Where a robot's forearm ends, its shell leaves an open mouth round the wrist actuator, and one can see inside. Heights are measured from the wrist's hinge axis up the forearm. The shell ends at 7 mm and is about 61 mm wide inside at 12 mm; it stands still while the actuator turns ±160° in it. The actuator's body is a 32 mm square block from 28 mm upward, with a 3 mm cable lying along one flat. Below, a 51 mm round collar with a ball-shaped top of 25.5 mm radius swings about the axis, by up to 45°. The closing piece has to turn with the actuator, carries no load, and is needed 100 times a year.

A shallow cup, open towards the hand, closes the mouth and still lets the collar swing into it.

Its rim is a 60 mm disc, 1.5 mm thick, at 11.5 to 13 mm, which leaves about 0.5 mm to the shell that it turns in. The cup's mouth is 50 mm wide. At 45° the collar's side crosses the height of 11.5 mm at about 24.5 mm from the middle, so it just passes. A lower rim or a narrower mouth would touch it.

The wall, about 1.6 mm thick, tapers up to a 3 mm floor with a 32.2 mm square hole. The floor is bonded round the square body of the actuator, which also keeps the cuff from turning on it. An 8 mm slot beside the hole lets the cable past.

Sintered PA12 suits a thin cup with a square hole, and at this number it needs no mould.

The part in CadQuery (millimetres):

```python
"""Wrist cuff. Bonded on the angled actuator, it shuts the mouth of the forearm."""

import cadquery as cq

ANGLED_W = 32
ANGLED_NECK = 28
GLUE = 0.1

top, half = ANGLED_NECK + 4, ANGLED_W / 2 + GLUE

opening = (
    cq.Workplane("XY")
    .rect(2 * half, 2 * half)
    .extrude(top)
    .edges("|Z")
    .fillet(1)
)
notch = (
    cq.Workplane("XY", origin=(-half - 5, 0, top - 4))
    .box(half + 5, 8, 4, centered=(False, True, False))
)

cuff = (
    cq.Workplane("XZ")
    .polyline([
        (50 / 2, 11.5),
        (60 / 2, 11.5),
        (60 / 2, 13),
        (53 / 2, 13),
        (50 / 2, top),
        (0, top),
        (0, top - 3),
        (47 / 2, top - 3),
    ])
    .close()
    .revolve(360, (0, 0, 0), (0, 1, 0))
    .cut(opening)
    .cut(notch)
)

result = cuff
```
